We need 10,000 a year of the piece that closes the underside of a toy robot's torso and keeps its walls square. Take x and y from the middle of the crank shaft, y forward; the walls end on its upper face. The side plates' outer faces are at x = ±19.25, each with a downward tab from y = -6.5 to 8. Cross walls at y = -14.5 and 13.25 each bring two tabs, 4.5 mm wide, at x = ±7. All the plates are 2.5 mm thick within 6 %. The chest plate's back is at y = 17, and a 12.25 mm notch in the middle of its lower edge has to be located by this piece. The gearbox's lug, 3 mm in x and 5.4 mm in y, hangs through at the datum. The torso ends at y = -29. Lifted by this piece alone, the robot weighs 1.6 N.

The load is tiny, so holding on and locating decide the shape. I cut it by laser from 2.5 mm plywood, unprinted because it faces the ground.

The four slots for the cross walls are 4.3 mm long against 4.5 mm tabs. That press fit is what keeps the floor on when the robot is lifted. The side plates' tabs lie in open notches with 0.125 mm of play at each end; if they were pressed as well, they would fight the four slots over position.

A 12 mm tab runs 2.5 mm forward into the chest's notch and sets the chest sideways with 0.25 mm of play. The lug passes through a 4 x 7 mm opening, which leaves 0.5 mm in x and 0.8 mm in y on each side, so the floor touches the gearbox only if it leans more than about 1.5°. The rear corners are rounded to 2 mm for small hands.

CAD program (build123d, mm):

```python
"""Floor plate."""

from build123d import *

T = 2.5  # laser ply
GRIP = 0.2  # a pressed tab is so much longer than its slot, twice the laser's scatter
SLOT = T + 0.15  # a slot's width across the ply, whose thickness varies by 6 %
TAB_R = 0.6  # lead-in on the corners of the chest's tab
PLAY = 0.25  # of slip fits
BAY = 33.5  # between the side plates
SIDE_X = BAY / 2 + T
REAR_Y, FRONT_Y = -29, 17
CORNER = 2
FLOOR_TAB = (-6.5, 8)
PARTITION_Y, MOTOR_PLATE_Y = -14.5, 13.25  # the rear and the front cross wall
END_TAB_X, END_TAB = 7, 4.5  # place and width of the cross walls' tabs
LUG_SLOT = (4, 7)  # the gearbox's lug goes through, and stands 2 under the floor
CHEST_TAB = 12  # width of the tab that sets the chest sideways


def span(x0, x1, y0, y1):
    """The corners of a rectangle, counter-clockwise."""
    (x0, x1), (y0, y1) = sorted((x0, x1)), sorted((y0, y1))
    return [(x0, y0), (x1, y0), (x1, y1), (x0, y1)]


def deck():
    """The outline, and slots for the cross walls' tabs."""
    with BuildSketch() as plate:
        Polygon(span(-SIDE_X, SIDE_X, REAR_Y, FRONT_Y), align=None)
        fillet(plate.vertices().group_by(Axis.Y)[0], CORNER)
        with Locations(*[(s * END_TAB_X, y) for s in (-1, 1) for y in (PARTITION_Y, MOTOR_PLATE_Y)]):
            Rectangle(END_TAB - GRIP, SLOT, mode=Mode.SUBTRACT)
    return plate.sketch


with BuildPart() as floor:
    with BuildSketch():
        add(deck())
        for s in (-1, 1):
            Polygon(span(s * (SIDE_X - SLOT), s * SIDE_X, FLOOR_TAB[0] - PLAY / 2, FLOOR_TAB[1] + PLAY / 2), align=None, mode=Mode.SUBTRACT)
        with Locations((0, FRONT_Y + T)):
            RectangleRounded(CHEST_TAB, T + 2 * TAB_R, TAB_R, align=(Align.CENTER, Align.MAX))
        Rectangle(*LUG_SLOT, mode=Mode.SUBTRACT)
    extrude(amount=T)

result = floor.part
```
